- Closes the underside of a small mains-powered centrifuge, carries its circuit board, is its earthing point and gives it weight low down. The whole machine may weigh 1 kg.
- Datum: spin axis, y to the rear, mm.
- Housing wall around it: inner radius 73.6 at the front, sides closing in 5° toward a rear wall at y 72. A rubber edge at least 1.5 wide goes between.
- Housing screws, 3.5: (±58.5, 64.5), (0, −43).
- Feet, 6 mm stems: (±45, −47), (±61, 51).
- Board standoffs, 4.2 holes: (−40, −39), (28, −42), (−49.5, 38), (58, 39).
- Earth stud, 4 hole: (−27, 20).
- Liquid may drip in above (−46, 63) and (−24, −61) and must run out. The motor over the centre needs air.
- 10,000 a year.

Earthing and weight both call for steel. A flat 1.9 mm sheet of about 17,500 mm² weighs 17,500 × 1.9 × 0.00785 = 260 g, a useful share of the machine and at its lowest point. Zinc protects it from drips.

The outline follows the housing with a 72 mm front radius and a straight rear edge at y 70, which leaves room for the rubber edge.

With no bends, one stroke of a compound die pierces and blanks it. That asks for holes well inside the edge; the nearest, at the rear screws, leaves 3.5 mm, nearly twice the thickness.

Screws get 4 mm clearance holes. Standoffs and stud are pressed into theirs, so nothing needs welding or tapping. Two 4 mm drains lie under the drip points, and eight 4 mm vents form a ring of 12 mm radius under the motor.

The part in OpenSCAD (millimetres):

```openscad
// Base plate.

$fn = 96;

body_r = 76;
side_angle = 5;
rear_y = 74;
corner_r = 7;
plate_t = 1.9;
plate_inset = 4;
stem_d = 6;
feet = [[-45, -47], [45, -47], [-61, 51], [61, 51]];
base_screws = [[-58.5, 64.5], [58.5, 64.5], [0, -43]];
standoffs = [[-40, -39], [28, -42], [-49.5, 38], [58, 39]];
earth_stud = [-27, 20];
vents = [for (a = [0:45:315]) 12 * [cos(a), sin(a)]];
drains = [[-46, 63], [-24, -61]];  // where liquid may drip in
plate_holes = [
    [feet, stem_d],
    [base_screws, 4],
    [standoffs, 4.2],
    [[earth_stud], 4],
    [concat(vents, drains), 4]
];

function side_x(inset, y) = (body_r - inset - y * sin(side_angle)) / cos(side_angle);

// The round front, tangent sides and square rear.
module plan(inset, back) {
    r = corner_r - inset;
    y = back - r;
    hull() {
        intersection() {
            circle(body_r - inset, $fn = 360);
            translate([-body_r, -body_r])
                square([2 * body_r, body_r + back]);
        }
        for (side = [-1, 1])
            translate([side * side_x(corner_r, y), y])
                circle(r);
    }
}

linear_extrude(plate_t)
    difference() {
        plan(plate_inset, rear_y - plate_inset);
        for (holes = plate_holes, spot = holes[0])
            translate(spot)
                circle(d = holes[1]);
    }
```
